Sheets of this kind, stacked 150 mm high, form a servo motor's stator and also its outer wall. Datum is the shaft axis.

- Rotor: 110 mm across, eight poles, turning at 1500 rpm, so the field alternates at 100 Hz. Each pole sends 2.0 mWb across the gap, where the field peaks at 0.5 T.
- Winding: 36 coils in 36 slots, two sides to a slot. That makes 48 wires of 1.12 mm bare diameter in each, fed in from the bore, plus 0.25 mm insulation films.
- Four 10 mm tie rods at radius 84.5, at 22.5° from a slot's middle and every 90°.
- Outside: no wider than 174 mm across flats, matching octagonal castings of about 170.

The rim is painted and meets coolant. The yearly need is 1,200,000 sheets.

At 1.2 million a year this is work for a progressive die. Coated electrical steel of 0.5 mm keeps eddy losses low at 100 Hz, and 300 sheets make the stack.

The bore is 111.2 mm, for a 0.6 mm gap. Teeth are 4.8 mm wide with parallel sides. They gather the flux of a 9.7 mm pitch, so 0.5 T in the gap becomes about 1.0 T and leaves room for load. The slots widen outward to radius 74, and copper fills about 43 % of their area. A 2.6 mm mouth lets the wires in.

The octagon is 170 mm across flats, with 11 mm of iron behind the slots. Its corners take the tie rods. There 5.4 mm remains between slot depth and hole, which carries half a pole's flux at about 1.2 T. The holes are 10.1 mm, so the rods slide in.

The part in build123d (millimetres):

```python
"""Stator sheet."""

import math
from build123d import *

ACROSS = 170  # octagon, across flats
BOLT_R = 84.5  # the tie rods stand in four of the octagon's eight corners
TIE_ANGLE = 22.5
SHEET_T = 0.5
SHEET_CORNER = 2
SLOTS = 36
BORE_R, TIP_R, SLOT_TOP, SLOT_BOTTOM, SLOT_CORNER = 55.6, 56.6, 57.4, 74, 1.5
SLOT_MOUTH, TOOTH_W = 2.6, 4.8
TIE_HOLE = 10.1


def tan(angle):
    return math.tan(math.radians(angle))


def polar(r, angle):
    return r * math.cos(math.radians(angle)), r * math.sin(math.radians(angle))


def rounded_corner(before, point, after):
    """Where the arc that rounds a corner (x, y, radius) starts, has its middle and ends; a plain corner stays one point."""
    corner = Vector(point[:2])
    if len(point) < 3:
        return [corner]
    a, b = ((Vector(p[:2]) - corner).normalized() for p in (before, after))
    half = math.acos(a.dot(b)) / 2
    reach, depth = point[2] / math.tan(half), point[2] / math.sin(half) - point[2]
    return [corner + a * reach, corner + (a + b).normalized() * depth, corner + b * reach]


def outline(points, plane=Plane.XY):
    """A closed sketch through (x, y) or (x, y, corner radius)."""
    corners = [rounded_corner(points[k - 1], p, points[(k + 1) % len(points)]) for k, p in enumerate(points)]
    with BuildSketch(plane) as sketch:
        with BuildLine():
            for last, corner in zip(corners[-1:] + corners, corners):
                if (corner[0] - last[-1]).length > 1e-6:
                    Line(last[-1], corner[0])
                if len(corner) == 3:
                    ThreePointArc(*corner)
        make_face()
    return sketch.sketch


def turned_by(points, angle):
    c, s = polar(1, angle)
    return [(x * c - y * s, x * s + y * c, *rest) for x, y, *rest in points]


def mirrored(points):
    """An outline that is symmetric about X, from its upper half."""
    return [(x, -y, *rest) for x, y, *rest in points] + points[::-1]


def octagon_points(across, corner, at_ties=None, at_bolts=None):
    """The octagon's outline. Its corners at the tie rods, or the four between them, may be indented; this sheet leaves all eight plain."""
    tip, points = across / 2 / math.cos(math.pi / 8), []
    for k in range(8):
        shape = [(tip, 0, corner)]
        if indent := (at_bolts if k % 2 else at_ties):
            reach, foot, mouth, foot_r, mouth_r = indent
            shape = mirrored([(tip - mouth / 2 * tan(22.5), mouth / 2, mouth_r), (reach, foot / 2, foot_r)])
        points += turned_by(shape, TIE_ANGLE + 45 * k)
    return points


def octagon(across, corner, z=0, at_ties=None, at_bolts=None):
    return outline(octagon_points(across, corner, at_ties, at_bolts), Plane.XY.offset(z))


def slot_half(r, inset=0):
    """Half the width of a stator slot between parallel teeth."""
    pitch = 180 / SLOTS
    return r * tan(pitch) - (TOOTH_W / 2 + inset) / math.cos(math.radians(pitch))


def slot_points():
    return mirrored([(BORE_R - 2, SLOT_MOUTH / 2), (TIP_R, SLOT_MOUTH / 2), (SLOT_TOP, slot_half(SLOT_TOP)), (SLOT_BOTTOM, slot_half(SLOT_BOTTOM), SLOT_CORNER)])


slot = outline(slot_points())
with BuildPart() as part:
    with BuildSketch():
        add(octagon(ACROSS, SHEET_CORNER))
        Circle(BORE_R, mode=Mode.SUBTRACT)
        with PolarLocations(0, SLOTS):
            add(slot, mode=Mode.SUBTRACT)
        with PolarLocations(BOLT_R, 4, TIE_ANGLE):
            Circle(TIE_HOLE / 2, mode=Mode.SUBTRACT)
    extrude(amount=SHEET_T)

result = part.part
```
